**Purpose.** A pair of these hangs under a robot's base plate and carries the front pivots of the parallel links that lift its squeegee.

- Datum: floor, centreline, drive axle. The base plate is 3 mm steel with its underside at z 128.
- Pivots: at y 100, z 68 and z 98. Each is a shoulder screw with an M6 thread, put in from the outboard side.
- The links' bushes run against the outboard face, which must lie at x 33.0 on each side.
- Room fore and aft: an actuator rod ends at y 70, and the links' web starts at y 121.
- Loads: the actuator can put 430 N downward on one upper pivot. When the robot turns against a wall, 140 N acts sideways at z 40, shared by the pair.
- Dirty water splashes it.
- 5,000 a year.

Sideways load settles the thickness. Half of 140 N, 88 mm below the base plate, gives 6.2 N m at the root. A plate 26 mm wide and 3 mm thick would see about 154 MPa beside a weld. At 6.35 mm it is 35 MPa, and an M6 thread gets six turns instead of three.

So this is a flat laser-cut piece of 6.35 mm mild steel, 26 mm wide, from the base plate down to z 57. That leaves 8 mm of steel below the lower thread. The bottom corners have a 9 mm radius. The actuator's 430 N pull about 6 mm outside the plate's middle, which makes some 17 MPa.

A 16 mm tenon goes up through the base plate and leaves a 5 mm shoulder on each side, which sets the depth. The hanger is then welded and powder coated with the frame.

Welding pulls such plates slightly out of line. I therefore tap the pivot threads afterwards, in line through both hangers, so that the links swing without binding.

CAD program (CadQuery, mm):

```python
"""Link hanger. y and z are the robot's; x = 0 is the middle of the plate, which stands 29.9 from the robot's centreline."""

import cadquery as cq

HANGER = 6.35
PLATE = 3.04
BASE_Z = 128
BASE_TOP = BASE_Z + PLATE
TENON_SHOULDER = 5
LINK_FRAME = (100, 68)
LINK_SPACING = 30


def hanger(y0, y1, low, holes):
    """Its threads are cut in line with its partner's, after welding."""
    middle = (y0 + y1) / 2
    plate = (
        cq.Workplane("XY", origin=(0, middle, low))
        .box(HANGER, y1 - y0, BASE_Z - low, centered=(True, True, False))
        .edges("|X").edges("<Z")
        .fillet(9)
    )
    tenon = cq.Workplane("XY", origin=(0, middle, BASE_Z)).box(
        HANGER, y1 - y0 - 2 * TENON_SHOULDER, BASE_TOP - BASE_Z, centered=(True, True, False)
    )
    bores = cq.Workplane("YZ").pushPoints(holes).circle(6 / 2).extrude(HANGER, both=True)
    return plate.union(tenon).cut(bores)


y, z = LINK_FRAME

result = hanger(y - 13, y + 13, z - 11, [(y, z), (y, z + LINK_SPACING)])
```
